This beam is the bottom member of a sliding arm that carries a cutting head out sideways from a small robot. Measured from its tail end, a clamp with a 20.4 mm channel holds the first 56 mm and travels 300 mm with it. A fixed carriage, 59 mm long, guides a 15 mm rail screwed under the beam with M3 at 40 mm pitch; with the arm in, that carriage's middle is 458 mm from the tail end, and an end stop needs 13 mm beyond the carriage. A rack with a 6 mm wide tongue goes on one side, and M4 screws at 332 and 490 mm tie further beams on from the other. At full stroke 100 N acts 462 mm beyond the fixed carriage. Two are needed a year.

Everything fastens along the beam's faces, at places that may still be shifted, so slotted stock beats a drilled bar: 20 x 20 mm profile in 6063-T6 with a 6.2 mm slot in each face. Sprung nuts take the M3 and M4 screws anywhere, and the rack's tongue lies in the side slot, which sets its height.

Length is 458 mm to the carriage's middle, 29 for half the carriage and 13 for the stop: 500 mm. Bending at the fixed carriage is 100 N x 462 mm = 46,200 N mm. The section modulus is about 726 mm³, so the stress is 64 MPa, less than half the alloy's yield, without counting the steel rail. Two saw cuts are the only work. It weighs about 0.24 kg.

CAD program (build123d, mm):

```python
"""Lower beam."""

from build123d import *

CUT = Mode.SUBTRACT
PROFILE, PROFILE_R, PROFILE_BORE = 20, 1, 4.2
SLOT_W, SLOT_LIP, SLOT_ROOM, SLOT_SIDE, SLOT_DEEP, SLOT_FLOOR = 6.2, 1.6, 11, 3.4, 6, 5.8
HALF = PROFILE / 2
LOWER_BEAM = (-262, 238)


def profile_section():
    flank = [(0, SLOT_W / 2), (-SLOT_LIP, SLOT_W / 2), (-SLOT_LIP, SLOT_ROOM / 2), (-SLOT_SIDE, SLOT_ROOM / 2),
             (-SLOT_DEEP, SLOT_FLOOR / 2)]
    with BuildSketch() as section:
        RectangleRounded(PROFILE, PROFILE, PROFILE_R)
        with PolarLocations(HALF, 4):
            Polygon(*flank, *[(x, -y) for x, y in reversed(flank)], align=None, mode=CUT)
        Circle(PROFILE_BORE / 2, mode=CUT)
    return section.sketch


length = LOWER_BEAM[1] - LOWER_BEAM[0]

with BuildPart() as bar:
    extrude(profile_section(), length)

result = bar.part
```
